A safety belt that holds a patient to a tilt table passes through a 12 mm plywood board and the 1.5 mm steel deck under it. This part keeps the belt off their edges, 257 mm from the table's midline.

The belt is 38 × 3 mm webbing with a sewn eye, which must pass through too. It comes from a pin 245 mm from the midline and 60 mm below the deck's top, and leaves through a pad slit 262 mm out. Half a patient's weight, about 675 N, may hang on it. A frame tube lies against the deck's underside from 260 mm outward, and the board ends 296 mm out. The opening for the guide is 74 × 34 mm in the board and 68.5 × 28.5 mm in the deck, both with round ends. Two per machine, 240 a year.

Webbing under load frays on a sheet edge, so it should touch only rounded plastic. The throat is 50 × 10 mm, which lets the doubled eye through. Both mouths are rounded to 6 mm, nearly half of the part's 13.3 mm depth.

The body is 73.5 × 33.5 mm and fills the board's thickness. Below it a nose, 3 mm smaller all round, reaches into the deck's opening. The step rests on the steel, so a pull from the pin cannot draw the guide through. The nose is 1.3 mm deep, which covers almost all of the deck's edge and still stays 0.2 mm above the frame tube.

I print it in PA12 powder and tumble it smooth. At 240 a year this avoids a mould, and milling would need both mouths rounded from opposite sides. It is glued into the board. A body exactly as large as the board's opening would leave no room for glue or for the print's spread of about 0.3 mm. So it is 0.25 mm smaller all round, and a print that comes out 0.3 mm large still has 0.1 mm a side for glue.

CAD program (OpenSCAD, mm):

```openscad
// Belt guide. Lies in the plywood board and reaches into the deck's opening, so that the belt runs over its rounded throat only.
// The origin is the middle of the throat, and z = 0 is the deck's top.

$fn = 96;

SLIP = 0.1;  // the nose ends twice this above the deck's underside
SKIN_T = 1.5;
BOARD_T = 12;
BELT_GUIDE = [73.5, 33.5];  // 0.25 smaller all round than the board's opening, for glue and the print's spread
BELT_GUIDE_LIP = 3;
BELT_THROAT = [50, 10];
BELT_THROAT_R = 6;

lip = 2 * BELT_GUIDE_LIP;
nose_z = 2 * SLIP - SKIN_T;
eps = 0.01;

module oblong(w, h) {
    hull()
        for (side = [-1, 1])
            translate([side * (w - h) / 2, 0])
                circle(d = h);
}

// Half of the throat's cross-section, flared at both ends: x from its middle, y up.
module throat_profile() {
    r = BELT_THROAT_R;
    flare = BELT_THROAT[1] / 2 + r;
    step = 360 / $fn;
    polygon(concat(
        [[0, nose_z - eps], [flare, nose_z - eps]],
        [for (a = [90 : -step : 0]) [flare - r * cos(a), nose_z + r - r * sin(a)]],
        [for (a = [0 : step : 90]) [flare - r * cos(a), BOARD_T - r + r * sin(a)]],
        [[flare, BOARD_T + eps], [0, BOARD_T + eps]]
    ));
}

module throat() {
    straight = BELT_THROAT[0] - BELT_THROAT[1];
    for (side = [-1, 1])
        translate([side * straight / 2, 0, 0])
            rotate_extrude()
                throat_profile();
    rotate([90, 0, 90])
        linear_extrude(straight, center = true)
            union() {
                throat_profile();
                mirror([1, 0]) throat_profile();
            }
}

difference() {
    union() {
        linear_extrude(BOARD_T)
            oblong(BELT_GUIDE[0], BELT_GUIDE[1]);
        translate([0, 0, nose_z])
            linear_extrude(eps - nose_z)
                oblong(BELT_GUIDE[0] - lip, BELT_GUIDE[1] - lip);
    }
    throat();
}
```
